Fixed on the 1.5 mm shaft of a brushless motor, this pinion starts a servo's gear train at 28,500 rpm on 7.4 V and up to 25 mN m. From the motor's mounting face, a boss 4 mm across rises 1 mm, the shaft ends at 3.9 mm, and the driven wheel (48 teeth, module 0.3, 20 degrees, shift -0.5, at 8.55 mm centres) lies between 2.65 and 3.45 mm. The motor is slid in with the pinion on, through a bore of 3.9 mm, and the teeth run in grease; 5,000 a year.

8.55 mm centres at module 0.3 make 57 teeth in all, which leaves nine for the pinion. The shift of +0.5 keeps so few teeth from being undercut. Its tip of 3.5 mm passes the 3.9 mm bore with 0.2 a side.

There is no room for a set screw, so it is pressed on. The bore is 1.49 mm over the upper 1.6 mm. The lowest 0.7 is opened to 1.55 and only guides the shaft, so that the pinion starts straight. At 2.3 mm long, it ends flush with the shaft and covers the wheel on both sides.

Only 0.38 mm of steel is left between bore and tooth root, and the press fit keeps it in tension. A hard case from both sides would nearly meet in the middle and make it brittle. I therefore hob it in 42CrMo4, harden it right through and temper it to 50 HRC.

The model, in build123d:

```python
"""Motor pinion. The mouth of the bore only guides the shaft; the land above it is the press fit. z = 0 is the pinion's underside, 1.6 mm above the motor's mounting face."""

import math
from collections import namedtuple
from build123d import *

Teeth = namedtuple("Teeth", "module count shift tip_d backlash")
fast_backlash = 0.025
pressure_angle = 20
motor_teeth = Teeth(0.3, 9, 0.5, 3.5, fast_backlash)
motor_pinion_l = 2.3
motor_bore_d = 1.49
motor_guide_d = 1.55
motor_guide_l = 0.7
UP = (Align.CENTER, Align.CENTER, Align.MIN)


def level(z):
    return Plane.XY.offset(z)


def polar(r, angle):
    return r * math.cos(angle), r * math.sin(angle)


def gear_plan(teeth, z=0):
    """Involute spur teeth with round roots, one of them on +x."""
    pressure, step = math.radians(pressure_angle), 2 * math.pi / teeth.count
    pitch_r = teeth.module * teeth.count / 2
    base_r, tip_r = pitch_r * math.cos(pressure), teeth.tip_d / 2
    working_r = pitch_r - teeth.module * (1 - teeth.shift)
    root_r, foot_r = working_r - teeth.module / 4, max(working_r, base_r)

    def flank(r, side):
        roll = math.acos(min(1, base_r / r))
        at_pitch = (math.pi / 2 + 2 * teeth.shift * math.tan(pressure) - teeth.backlash / teeth.module) / teeth.count
        half_tooth = at_pitch + math.tan(pressure) - pressure - math.tan(roll) + roll
        return polar(r, side * (step / 2 - half_tooth))

    with BuildSketch() as gap:
        with BuildLine():
            for side in (-1, 1):
                Spline(*[flank(foot_r + (tip_r + 0.02 - foot_r) * (k / 5) ** 2, side) for k in range(6)])
                if foot_r > working_r:
                    Line(flank(working_r, side), flank(foot_r, side))
            ThreePointArc(flank(working_r, -1), (root_r, 0), flank(working_r, 1))
            Polyline(flank(tip_r + 0.02, -1), (tip_r + teeth.module, 0), flank(tip_r + 0.02, 1))
        make_face()
    with BuildSketch(level(z)) as plan:
        Circle(tip_r)
        with PolarLocations(0, teeth.count, start_angle=math.degrees(step / 2)):
            add(gap.sketch, mode=Mode.SUBTRACT)
    return plan.sketch


with BuildPart() as pinion:
    extrude(gear_plan(motor_teeth), motor_pinion_l)
    Cylinder(motor_bore_d / 2, motor_pinion_l, align=UP, mode=Mode.SUBTRACT)
    Cylinder(motor_guide_d / 2, motor_guide_l, align=UP, mode=Mode.SUBTRACT)

result = pinion.part
```
